An FPV camera 19 mm wide sits in a drone's nose between two side supports, and a pilot must be able to set its tilt from 0 to 45° and have it stay. Design one support; both sides take the same piece, 2,400 a year.

Datum: the camera's pivot, an M2 thread in each side, with the nose toward −x, mm. The bottom plate's top face is 14 below and has a slot 2.7 wide and 9.3 long, centred at x = −0.5. The deck's underside is 11 above, with slots at x = 13.5, 19.5 and 25.5, each 2.5 fore and aft and 5 across. Both plates are 2.5 thick and nothing may poke through them. The lens reaches 14.5 from the pivot and must not be first to hit anything. A nose strike puts 40 N on each support.

The support is a flat cheek routed from 2.5 mm aluminium 7075-T6. An M2 screw through its 2.2 mm hole squeezes it against the camera, and that friction holds the tilt.

Tabs locate it without screws. The lower one is 7 mm long and loose in its slot. The two upper ones are 2.4 mm long in 2.5 mm slots, so they set the cheek fore and aft; I use the outer pair of slots for the longest base. All tabs are 2.2 mm high and end inside the plates. Beside each is a relief of 1.1 mm radius, so the shoulder seats fully.

Shoulder to shoulder it measures 25.04 mm against a 25 mm gap, so the deck's screws nip it. The front edge comes to a rounded nose about 15.6 mm ahead of the pivot, over 1 mm beyond the lens at its furthest. That guards the lens from straight ahead, but a nose alone doesn't when it is tilted right up: at 45° the drone flies nose-down by about as much, and along that line the lens reaches 13.2 mm from the pivot, while a cheek whose edge falls back above the nose, to meet the deck 4 mm ahead of the pivot, reaches only 12.6 mm, so the lens would hit first. The front edge therefore follows a 15.6 mm radius about the pivot, from the nose up to the deck's underside, and along that line the cheek stands 2.4 mm beyond the lens. Behind the camera the cheek sweeps up to a thin arm along the deck, open for wires.

The part in build123d (millimetres):

```python
"""Camera cheek, drawn flat. The origin is the camera's pivot; x runs aft and y up.

The constants are measured from the craft's middle and the ground; the sketch shifts them to the pivot.
"""

import math
from build123d import *

ARM_Z = 9
PLATE_T = 2.5
BAY_H = 25
TOP_Z = ARM_Z + BAY_H
M2_HOLE = 2.2
CORNER = 1.1  # least inside radius of the routed plates
OVALS = (-49, -55, -61)
OVAL = (5, 2.5)
CAMERA_Y = -74.5
CAMERA_Z = 23
CHEEK_TOP = TOP_Z + 0.04  # the deck's screws nip the cheeks
GUARD_R = 15.6  # the front edge's radius about the pivot, beyond the lens at every tilt in use
CHEEK = [(-83.5, ARM_Z, 0.5), (-80.5, 14.5, 3), (-83, 20, 3), (CAMERA_Y - GUARD_R, 21.8, 1.2), (CAMERA_Y - GUARD_R, 28.7, GUARD_R), (-85.6, CHEEK_TOP, 1), (-39, CHEEK_TOP, 0.5), (-46, 28.5, 4), (-61, 25, 6), (-66, 17, 6), (-66, ARM_Z, 0.5)]
TAB_Y = -75
TAB_L = 7
TAB_H = 2.2
TAB_PLAY = 0.1
CUT = Mode.SUBTRACT


def rounded(corners, grow=0.0):
    """A face through corners (x, y, radius), its edges moved outward by grow."""
    points = [Vector(x, y) for x, y, _ in corners]
    sense = math.copysign(1, sum(a.cross(b).Z for a, b in zip(points, points[1:] + points[:1])))
    bends = []
    for k, (p, (_, _, r)) in enumerate(zip(points, corners)):
        a, b = (p - points[k - 1]).normalized(), (points[(k + 1) % len(points)] - p).normalized()
        turn = math.atan2(a.cross(b).Z, a.dot(b))
        if abs(turn) < 1e-6:
            continue
        right = Vector((a + b).Y, -(a + b).X).normalized()
        p += right * (sense * grow / math.cos(turn / 2))
        r = r and max(r + grow * sense * math.copysign(1, turn), 0.3)
        back, inset = r * abs(math.tan(turn / 2)), math.copysign(r / math.cos(turn / 2) - r, turn)
        bends.append((p - a * back, p - right * inset, p + b * back))
    edges = []
    for bend, following in zip(bends, bends[1:] + bends[:1]):
        if (bend[0] - bend[2]).length > 1e-6:
            edges.append(Edge.make_three_point_arc(*bend))
        edges.append(Edge.make_line(bend[2], following[0]))
    face = Face(Wire(edges))
    return face if face.normal_at().Z > 0 else -face


def pair(at):
    return [(-at[0], at[1]), at]


tabs = [(TAB_Y, ARM_Z, TAB_L), *[(y, CHEEK_TOP, OVAL[1] - TAB_PLAY) for y in OVALS[::2]]]
with BuildPart() as cheek:
    with BuildSketch(), Locations((-CAMERA_Y, -CAMERA_Z)):
        add(rounded(CHEEK))
        for y, z, length in tabs:
            with Locations((y, z)):
                RectangleRounded(length, 2 * TAB_H, 0.4)
                with Locations(*pair((length / 2 + CORNER, 0))):
                    Circle(CORNER, mode=CUT)  # relief, so that the shoulder seats
    extrude(amount=PLATE_T)
    Hole(M2_HOLE / 2)

result = cheek.part
```
